Operators watch the plasma through a round window in the chamber door, and something has to hold that window in from the front. The door is 30 mm aluminium with a 110 mm view hole, which must stay clear.

Measured from the door's outer face, a recess 131 mm across and 11.6 mm deep holds the stack: a 130 mm glass on an O-ring of 115 x 3.5 mm, a 1 mm PTFE cushion, and a 130 mm disc of wire mesh. With the O-ring squeezed as it should be, the mesh lies flush with the door's face.

Squeezing takes about 1.1 kN: 3 N/mm round a 372 mm circle. Under vacuum the air itself presses the glass inward.

The mesh keeps 13.56 MHz radiation inside, so it must be in electrical contact with the door all round. The door's face is bare metal out to 175 mm diameter. People reach past this spot at every batch. Quantity: 60 a year, one per machine.

The ring does two jobs: it presses the window stack down flush, and it joins the mesh to the door electrically. It is turned from 6061 tube, which saves cutting out the 110 mm middle. The front is anodised black. The back stays bare, because anodising insulates and would cut the ring off from the mesh and the door.

With a flat back and a 130 mm mesh, the second job fails under vacuum, just when the plasma burns: only the O-ring's 1.1 kN presses the mesh against the ring, and the air on the glass, 0.1 N/mm² over a 118.5 mm circle, takes off the same 1.1 kN. So the mesh's designer is asked for a disc of 138 mm instead of 130, which still clears the screws by 1 mm, and the ring's back has a step. Inside 130 mm it lies level with the door's face and presses the stack; outside, it stands back by the mesh's 0.3 mm, and the screws clamp the mesh's rim between the ring and the door's bare face. The recess and the O-ring's squeeze stay as they are. The ring must not be fitted before the 138 mm disc is there: over one of 130 mm, the screws would draw it 0.3 mm into the recess and press the glass onto the door's metal, where it can crack.

The 110 mm bore matches the view and laps the 130 mm glass by 10 mm all round. The 175 mm outside covers the door's bare land.

Six M5 screws on a 145 mm circle share the 1.1 kN, under 200 N each. Tightened to 3 N m, each pulls with some 3 kN; the rest clamps the mesh's rim, with or without vacuum. On that circle their threads keep at least 4 mm of metal between them and the window's recess.

At 14 mm thick, the ring takes 5 mm counterbores that sink the screw heads, with 8.7 mm left under them. The outer edge is rounded to 6 mm and the bore bevelled by 2 mm, so a passing hand or sleeve meets no sharp edge.

The part in build123d (millimetres):

```python
"""Viewport ring."""

from build123d import *

FRONT = (0, -1, 0)
RIGHT = (1, 0, 0)
STANDING = (Align.CENTER, Align.CENTER, Align.MIN)
CUT = Mode.SUBTRACT
HERE = Location()


def facing(point, way, across=None):
    """A place at point whose z looks along way; seen from there, its x runs to the right unless across is given."""
    return Plane(point, x_dir=across or (RIGHT if way[2] else (-way[1], way[0], 0)), z_dir=way).location


def on(bases, places):
    """The pattern of places, repeated on each base."""
    return [base * place for base in bases for place in places]


def circle(diameter, count, z=0, start=0):
    return [Rot(0, 0, start + 360 * k / count) * Pos(diameter / 2, 0, z) for k in range(count)]


CLEAR = {3: 3.4, 4: 4.5, 5: 5.5, 6: 6.6, 8: 9, 12: 13}
COUNTERBORE = {4: 8.5, 5: 10, 8: 14}
AXIS_Z = 972  # centre of chamber, door and viewport
SEAL_Y = -22  # the flange's face
DOOR_T = 30
DOOR_Y = SEAL_Y - DOOR_T
DOOR_AT = facing((0, DOOR_Y, AXIS_Z), FRONT)
VIEW_D, RING_D, RING_PCD = 110, 175, 145
RING_R, RING_BEVEL = 6, 2
RING_T = 14
GLASS_D, MESH_T = 130, 0.3  # outside the glass the back stands off by the mesh, whose rim it clamps on the door
RING_SCREWS = on([DOOR_AT], circle(RING_PCD, 6, RING_T - 5))


def boss(d, z0, z1, places=(HERE,), mode=Mode.ADD):
    with Locations(*on(places, [Pos(0, 0, z0)])):
        Cylinder(d / 2, z1 - z0, align=STANDING, mode=mode)


def drill(d, places, deep, at=HERE, start=0):
    """Holes under the places, from start to deep below them, in a piece that stands at at."""
    boss(d, -deep, -start, on([at.inverse()], places), CUT)


def counterbore(d, places, deep, at=HERE):
    drill(CLEAR[d], places, deep, at)
    drill(COUNTERBORE[d], places, 0, at, -20)


def outline(points, plane=Plane.XY):
    """A closed sketch through corners (u, v) or (u, v, radius)."""
    with BuildSketch(plane) as sketch:
        Polygon(*[point[:2] for point in points], align=None)
        for u, v, radius in (point for point in points if len(point) == 3):
            fillet(sketch.vertices().sort_by_distance((u, v, 0))[0], radius)
    return sketch.sketch


def turned(points, place=HERE, mode=Mode.ADD):
    """A profile of (radius, z) revolved about the z of place."""
    revolve(place * outline(points, Plane.XZ), Axis.Z.located(place), mode=mode)


with BuildPart() as ring:
    turned([(VIEW_D / 2, 0), (GLASS_D / 2, 0), (GLASS_D / 2, MESH_T), (RING_D / 2, MESH_T), (RING_D / 2, RING_T, RING_R), (VIEW_D / 2 + RING_BEVEL, RING_T), (VIEW_D / 2, RING_T - RING_BEVEL)])
    counterbore(5, RING_SCREWS, RING_T, DOOR_AT)

result = ring.part
```
